On a waterjet bridge, the carriage carries its cutting head out in front. This part links the two, passing over oil lines that lie on the carriage. Quantity: 24 a year.

Datum: carriage centre; y points to the rear; heights from the tops of the risers.
- It rests on two risers, 50 × 90 mm, at x ±90, y 180. Each has two M10 screws at y 153 and 207.
- The head's upright plate, 250 mm wide, is welded on with its rear face at y −145. A gusset behind it reaches back 110 mm.
- Head and upright: 80 kg, centre at y −240.
- A cable loom 42 mm across rises at x −38, y 185.
- Side covers at x ±125: M6 screws at y −20 and 100, 10 mm up.
- A steady sag may be set out at assembly; stress under 50 MPa.

The head hangs from the rear risers, so this is a cantilever over the carriage: a plate 250 × 375 × 20 mm in S235, which welds to the upright.

At the risers' front edge the head puts 785 N × 0.375 m = 294 N m on a section modulus of 16.7 cm³, or 18 MPa. Stiffness is the weaker side. The 170 mm between riser and gusset bends by about 1.1 mrad. That tilt is steady and is set out at assembly; how much the plate springs in motion must be measured.

The plate ends level with the side covers, so their M6 screws thread straight into its edges at mid-thickness. Four 11 mm holes take the riser screws, and a 50 mm hole lets the loom through with 4 mm to spare all round. Milling gives a flat seat for the risers and a square front edge for the weld.

The part in FreeCAD (millimetres):

```python
"""Carriage yoke."""

import FreeCAD as App
import Part
from FreeCAD import Vector


def about(width, middle=0):
    return middle - width / 2, middle + width / 2


def grid(us, vs):
    return [(u, v) for u in us for v in vs]


CLEAR = {3: 3.4, 4: 4.5, 5: 5.5, 6: 6.6, 8: 9, 10: 11, 12: 13.5, 16: 17.5, 20: 22}  # ISO 273 clearance holes
CARRIAGE_AXIS = dict(plate=20)
CARRIAGE = dict(w=250, front=-165, back=230, risers=grid(about(180), [180]), screws=(-20, 100))
YOKE_BOLTS = [(x, y + v) for x, y in CARRIAGE["risers"] for v in about(54)]
BEAM_CHAIN = dict(at=185)
CARRIAGE_HOLE = (50, [(-38, BEAM_CHAIN["at"])])
EX, EZ = Vector(1, 0, 0), Vector(0, 0, 1)


def holes(axis, d, span, at):
    """Plain holes; at a thread's major diameter they are tapped."""
    lo, hi = span
    if axis == "X":
        return [Part.makeCylinder(d / 2, hi - lo, Vector(lo, u, v), EX) for u, v in at]
    return [Part.makeCylinder(d / 2, hi - lo, Vector(u, v, lo), EZ) for u, v in at]


def make_plate(us, vs, t, *drilled):
    """Flat on z = 0. drilled: pairs of diameter and places."""
    plate = Part.makeBox(us[1] - us[0], vs[1] - vs[0], t, Vector(us[0], vs[0], 0))
    for d, at in drilled:
        plate = plate.cut(holes("Z", d, (0, t), at))
    return plate


t, x = CARRIAGE_AXIS["plate"], CARRIAGE["w"] / 2
plate = make_plate((-x, x), (CARRIAGE["front"] + t, CARRIAGE["back"]), t, (CLEAR[10], YOKE_BOLTS), CARRIAGE_HOLE)
for xs in ((-x, 14 - x), (x - 14, x)):
    plate = plate.cut(holes("X", 6, xs, grid(CARRIAGE["screws"], [t / 2])))

result = plate
Part.show(result)
```
